Outside the arena, a combat robot's weapon drum must be locked against turning either way, even if its motor pulls with 0.23 N m. From the drum's axis, the body has a 21.3 mm radius and its one tooth reaches 29.3 mm, with a radial face, a land 14 degrees long and a ramp that falls back to the body over another 43 degrees. A 4.8 mm pin passes through two fixed horns at 12.5 mm back and 26.5 mm up, parallel to the axis. The drum is locked with the tooth's face at 77 degrees, counted upward from the rear. Beside the belt, 40 mm of the drum's width is free. The carrying case leaves 58 mm above the axis. Hands must stay off the tooth's path. Two a year.

A pin alone would let the tooth run most of a turn before it struck, so I fit a block closely over the tooth and hang it on the pin. The tooth's face bears on it one way and the ramp the other. Its inside follows the drum with 0.4 mm of play, and its outside is a 35 mm radius from 35 to 130 degrees. The motor pushes with only 0.23 N m / 25 mm = 9 N at the face, and with 0.23 N m / 19 mm = 12 N at the ramp, whose push passes closer to the axis, so printed PA12, 16 mm wide, is enough, and it doesn't scratch the drum. The pin's hole is 5.2 mm, countersunk at both ends to guide the pin, with about 3 mm of nylon between it and the tooth. A 7 mm thick grip rises to 50 mm from the axis, 20 mm outside the tooth's circle, and still fits the case.

The model, in build123d:

```python
"""Lock block, built about the drum's axis, which is z; x points to the rear and y up."""

from math import acos, cos, degrees, hypot, radians, sin
from build123d import *

LEAD_IN = 0.3
DRUM_R, TOOTH_R, WEIGHT_R = 21.3, 29.3, 24.3
TOOTH_ANGLES = (47, 61)  # the tooth's land
WEIGHT_ANGLES = (197, 285)  # the counterweight that balances the tooth
WEIGHT_RAMP, ROOT_R, HEEL_R = 6, 3.5, 3
HORN_AT = (12.5, 26.5)
BLOCK_W, BLOCK_R, BLOCK_ANGLES, BLOCK_CORNER, BLOCK_HOLE, BLOCK_PLAY = 16, 35, (35, 130), 2, 5.2, 0.4
LOCKED_TURN, GRIP_W, GRIP_R = 30, 7, 50  # locked, the drum stands so many degrees on from where drum_outline() draws it, counted upward from the rear; the grip keeps fingers off its circle


def polar(radius, angle):
    return radius * cos(radians(angle)), radius * sin(radians(angle))


def drum_outline():
    """One tooth with a radial face and a ramp behind it, and the counterweight opposite."""
    (face, heel), (start, end) = TOOTH_ANGLES, WEIGHT_ANGLES
    ramp_end = heel + degrees(acos(DRUM_R / TOOTH_R))
    arcs = [(TOOTH_R, face, heel), (DRUM_R, ramp_end, start - WEIGHT_RAMP), (WEIGHT_R, start, end), (DRUM_R, end + WEIGHT_RAMP, face + 360)]
    with BuildSketch() as outline:
        with BuildLine():
            for (r, a, b), (next_r, next_a, _) in zip(arcs, arcs[1:] + arcs[:1]):
                CenterArc((0, 0), r, a, b - a)
                Line(polar(r, b), polar(next_r, next_a))
        make_face()
        for angle in (start - WEIGHT_RAMP, end + WEIGHT_RAMP, face):
            fillet(outline.vertices().sort_by_distance((*polar(DRUM_R, angle), 0))[0], ROOT_R)
        fillet(outline.vertices().sort_by_distance((*polar(TOOTH_R, heel), 0))[0], HEEL_R)
    return outline.sketch


start, end = BLOCK_ANGLES
middle = (start + end) / 2
with BuildPart() as block:
    with BuildSketch() as outline:
        Polygon((0, 0), *[polar(2 * BLOCK_R, angle) for angle in (start, middle, end)], align=None)
        Circle(BLOCK_R, mode=Mode.INTERSECT)
        SlotCenterPoint(polar(BLOCK_R, middle), polar(GRIP_R - GRIP_W / 2, middle), GRIP_W)
        fillet(outline.vertices().filter_by(lambda v: abs(hypot(v.X, v.Y) - BLOCK_R) < 0.1), BLOCK_CORNER)
        add(offset(drum_outline().rotate(Axis.Z, LOCKED_TURN), BLOCK_PLAY, mode=Mode.PRIVATE), mode=Mode.SUBTRACT)
    extrude(amount=BLOCK_W)
    with Locations(Plane((*HORN_AT, BLOCK_W), z_dir=(0, 0, 1)), Plane((*HORN_AT, 0), z_dir=(0, 0, -1))):
        CounterSinkHole(BLOCK_HOLE / 2, BLOCK_HOLE / 2 + 2 * LEAD_IN, counter_sink_angle=90)

result = block.part
```
